Floor of a robot's torso; 100 a year.

- Datum: robot's centre; x left, y rearward. Underside z = 284; a lidar looks out beneath the front half.
- Collar round it: inside about ±142 by y = −217 to 238, corner radii 37 front, 49 rear.
- Six posts below, M6: (±80, −60), (±82, 182), (±114, 150).
- Two uprights above, M6 from below: (±108, 92), (±108, 112).
- Units above, M4 from above: (−17, −112), (47, −112), (36, 0), (36, 64), (111, −145), (±111, 55), (−111, −95), (45, −187), (−48, −52), (−48, −68), (−87, 63), (−29, 63), (−87, 121), (−29, 121), (±20, 206).
- Cables rise through 96 × 56 at (0, 165).
- Load: a hoist may lift the whole robot by one upright, with 500 N acting at y = −20.

Apart from the uprights, everything in the torso is screwed down from above, and the lidar wants nothing hanging below in front. So the plate must hold its own threads. At 6 mm thick, M4 has 1.5 diameters of thread with no nut underneath.

The hoist asks for about the same. The upright's foot, at y = 102, stands between posts at y = −60 and 150. The front post holds 500 × 170 / 210 = 405 N, which bends the plate at the foot with 405 × 0.162 = 66 N m. Over 100 mm of plate width, 66,000 / (100 × 36 / 6) is 110 MPa, against a yield near 190 for 5052-H32.

The outline follows the collar's inside with about half a millimetre to spare: 283 mm wide, from y = −216.5 to 237.5. It is laser cut in one pass with the clearance holes and the cable opening, whose corners are rounded to 6 mm. The seventeen M4 holes are tapped afterwards. Powder coat makes the visible floor black.

The model, in FreeCAD:

```python
"""Floor plate."""

import math
import FreeCAD as App
import Part
from FreeCAD import Vector

CLEAR = {2: 2.4, 2.5: 2.9, 3: 3.4, 4: 4.5, 5: 5.5, 6: 6.6}
COLLAR_PLAN = (147, 6000, 222, 2500, 42, 243, 2500, 54)
RISERS = ((80, -60), (82, 182), (114, 150))
FLOOR_T = 6
DUCT = (0, 165, 96, 56)
TORSO_X = 124
TORSO_Y = 200
UPRIGHT_AT, UPRIGHT_CORE = (108, 102), 10  # 20 x 40 slotted profile
CLIPS = ((TORSO_X, -145, 0), (TORSO_X, 55, 0), (-TORSO_X, -95, 180), (-TORSO_X, 55, 180), (45, -TORSO_Y, -90))  # x, y, facing
CLIP_SCREW = -13
FAN_AT = (-3, -60, 510)
RADIATOR_T = 30
PUMP_AT, PUMP_HOLES = (-58, 92), 29
MODULES = ((-113, -192, 0), (116, -96, 90))  # x, y, turn
CARRIER_Y = 65
CARRIER_FOOT = (96, 160)
SIDES = (1, -1)


def pairs(*spots):
    """Each spot (x, y) and its mirror image on the robot's right."""
    return [(s * x, y) for x, y in spots for s in SIDES]


def corners(x, y, dx, dy):
    return [(x + a * dx, y + b * dy) for b in SIDES for a in SIDES]


def window(x, y, width, length, r=6):
    box = Part.makeBox(width, length, FLOOR_T, Vector(x - width / 2, y - length / 2, 0))
    upright = [e for e in box.Edges if e.BoundBox.ZLength > FLOOR_T / 2]
    return box.makeFillet(r, upright)


def holes(d, spots):
    """Cylinders for round holes through the floor."""
    return [Part.makeCylinder(d / 2, FLOOR_T, Vector(x, y, 0)) for x, y in spots]


def plan_arcs(plan):
    """The eight tangent arcs of a plan, anticlockwise: (centre, radius, first angle, last angle)."""
    half, side = plan[:2]

    def corner(reach, end, r):
        p, q = Vector(half - side, 0, 0), Vector(0, reach - end, 0)
        span = (q - p).Length
        way = (q - p) * (1 / span)
        along = ((side - r) ** 2 - (end - r) ** 2 + span**2) / (2 * span)
        across = math.sqrt((side - r) ** 2 - along**2)
        c = max((p + way * along + Vector(-way.y, way.x, 0) * (across * s) for s in SIDES), key=lambda v: v.x + v.y)
        return c.x, c.y, r, math.degrees(math.atan2(c.y, c.x - p.x)), math.degrees(math.atan2(c.y - q.y, c.x)), q.y, end

    fx, fy, fr, f0, f1, fq, fe = corner(*plan[2:5])
    bx, by, br, b0, b1, bq, be = corner(*plan[5:8])
    return [((half - side, 0), side, -f0, b0), ((bx, by), br, b0, b1), ((0, bq), be, b1, 180 - b1), ((-bx, by), br, 180 - b1, 180 - b0),
            ((side - half, 0), side, 180 - b0, 180 + f0), ((-fx, -fy), fr, 180 + f0, 180 + f1), ((0, -fq), fe, 180 + f1, 360 - f1), ((fx, -fy), fr, 360 - f1, 360 - f0)]


def plan_wire(plan, inset=0, z=0):
    return Part.Wire([Part.makeCircle(r - inset, Vector(*c, z), Vector(0, 0, 1), a0, a1) for c, r, a0, a1 in plan_arcs(plan)])


def plan_face(plan, inset=0):
    return Part.Face(plan_wire(plan, inset))


def on_floor(places, *spots):
    points = [place.multVec(Vector(*spot, 0)) for place in places for spot in spots]
    return [(p.x, p.y) for p in points]


SPINE_FEET = ((20, 206), (20, 188))  # lower and upper block
MODULE_AT = [App.Placement(Vector(x, y, 0), App.Rotation(Vector(0, 0, 1), turn)) for x, y, turn in MODULES]
CLIP_AT = [App.Placement(Vector(x, y, 0), App.Rotation(Vector(0, 0, 1), turn)) for x, y, turn in CLIPS]
UPRIGHT_SCREWS = pairs(*((UPRIGHT_AT[0], UPRIGHT_AT[1] + s * UPRIGHT_CORE) for s in SIDES))
RADIATOR_X = FAN_AT[0] - RADIATOR_T
RADIATOR_FEET = [(RADIATOR_X - 15, FAN_AT[1] + s * 8) for s in SIDES]
PUMP_SCREWS = corners(*PUMP_AT, PUMP_HOLES, PUMP_HOLES)
CARRIER_FEET = on_floor(MODULE_AT, *((x, CARRIER_Y + 15) for x in CARRIER_FOOT))
CLIP_SCREWS = on_floor(CLIP_AT, (CLIP_SCREW, 0))
FLOOR_TAPS = CARRIER_FEET + CLIP_SCREWS + RADIATOR_FEET + PUMP_SCREWS + pairs(SPINE_FEET[0])


def make_floor_plate():
    """The torso's floor and the ceiling of the lidar slot. Drawn with its underside at z = 0, which stands at z = 284 in the robot; x and y are the robot's."""
    plate = plan_face(COLLAR_PLAN, 5.5).extrude(Vector(0, 0, FLOOR_T))
    cuts = [window(*DUCT)]
    cuts += holes(CLEAR[6], UPRIGHT_SCREWS + pairs(*RISERS))
    cuts += holes(4, FLOOR_TAPS)
    return plate.cut(cuts)


result = make_floor_plate()
Part.show(result)
```
